In a robot joint, a pin drops into this toothed disc when power fails and holds the motor's rotor. If the rotor is still turning, the disc must slip and not break.

- It turns freely on a 19 mm shaft, squeezed between two bronze washers of Ø25. The clamp slips at 0.24 N m.
- The pin is 3 mm thick, parallel to the shaft, 16.3 mm from its axis. It moves in 2 mm and starts 0.5 mm clear of the disc.
- From any position, the pin must catch within a sixth of a turn.
- The rotor runs at up to 2,000 rpm.
- Motor leads pass 17.4 mm from the axis.
- Made for two joints per robot: 300 a year.

A pin that catches within a sixth of a turn needs six teeth. At the slip torque it presses on one of them with only 0.24 / 0.0163 = 15 N, but at 2,000 rpm the tooth arrives at 3.4 m/s. Hard edges matter more than bulk, so the disc is 1.5 mm spring steel, cut by laser, tumbled and blackened.

That thickness also uses the pin's stroke fully: 2 mm less the 0.5 mm gap is 1.5 mm of overlap.

The teeth are 3 mm wide, so wide gaps remain for the pin to fall into. Their corners reach 16.9 mm from the axis and pass the leads by 0.5 mm. Between them the disc has a radius of 14.3 mm, which clears the pin by 0.5 mm and still covers the whole of both washers. The 19.2 mm bore runs loose on the shaft.

CAD program (build123d, mm):

```python
"""Large brake star."""

from types import SimpleNamespace as Sizes
from build123d import *

PCB_T = 1.6
SPLINE_T = 9
CASE_FLANGE = 5
PLATE_T = 5
SEAL_W = 3
CUP_DEEP = 1.5
STAR_T = 1.5
FRICTION_T = 0.5
CLUTCH_ROOM = 1.5
READER_GAP = 4
ENCODER_T = 3
READ_GAP = 0.5
CARRIER_T = 1.5
CARRIER_GAP, CARRIER_FLOOR, FLOAT = 5, 0.6, 1  # the tube slides in its rear bearing: it has 1 of room, and the lengths between them stray by 0.7 at worst


def module(**given):
    """One size of joint. Depths run back from the output face."""
    m = Sizes(**given)
    m.spline_at = m.reducer - SPLINE_T
    m.floor_at = m.spline_at - CUP_DEEP
    m.hub_at = m.floor_at + 0.5
    m.nose_at = m.hub_at + SEAL_W + 0.3
    m.web_at = m.reducer + CASE_FLANGE
    m.stator_at = m.reducer + 8
    m.stator_end = m.stator_at + m.stator_long
    m.magnet_at, m.magnet_end = m.stator_at + 1.5, m.stator_end - 1
    m.star_at = m.magnet_end + CLUTCH_ROOM + FRICTION_T
    m.keeper_at = m.star_at + STAR_T + FRICTION_T
    m.case_end = m.keeper_at + 3
    m.plate_end = m.case_end + PLATE_T
    m.reader_end = m.plate_end + READER_GAP + PCB_T
    m.carrier_at = m.reader_end + CARRIER_GAP
    m.steady_end = m.reader_end + READ_GAP + ENCODER_T + FLOAT + m.steady_w
    m.tube_end = m.steady_end + CARRIER_FLOOR
    m.board_at = m.carrier_at + CARRIER_T + m.drive_gap  # 2.9 or more over the carrier's boss, for parts 1.6 high
    m.land, m.o_ring = m.tube + 1, m.gear + 9
    m.case, m.seat, m.nose, m.brake_r = m.pilot - 0.5, m.shaft + 2, m.shaft - 0.2, m.bearing / 2 + 3.3
    m.lead_r, m.encoder_r, m.rotor_bore = m.brake_r + 3.1, m.brake_r - 5, m.tube + 1.5
    m.front_angles = [360 * k / m.count for k in range(m.count)]
    m.rear_angles = [a + 180 / m.count for a in m.front_angles]
    m.keep_angles, m.dowel_angle = (90 / m.count, 180 + 90 / m.count), 90 + 90 / m.count
    m.out_angles = [360 * (k + 0.5) / m.out_count for k in range(m.out_count)]
    return m


LARGE = module(name="Large", size=17, flange=70, circle=63, count=8, pilot=56, reducer=24, gear=43, output=46, out_circle=37, out_count=10, out_pilot=26,
               stator=48, stator_long=20, magnet=28, shaft=17, bearing=26, bearing_no=6803, tube=12, steady=18, steady_w=4, steady_no="6701", clutch_t=0.35, clutch_n=60,
               preload_t=0.38, preload_n=68, motor_nm=0.23, watts=90, rated=16, peak=35, drive_gap=6, grams=dict(reducer=470, stator=135, magnet=38, steady=3.1))


def star_sketch(m):
    """Six teeth for the brake pin, round a bore that turns on the shaft."""
    with BuildSketch(mode=Mode.PRIVATE) as star:
        Circle(m.brake_r - 2)
        with PolarLocations(m.brake_r - 1.5, 6, start_angle=30):
            Rectangle(4, 3)
        Circle(m.seat / 2 + 0.1, mode=Mode.SUBTRACT)
    return star.sketch


m = LARGE

sketch = star_sketch(m)
with BuildPart() as star:
    extrude(sketch, STAR_T, dir=(0, 0, 1))

result = star.part
```
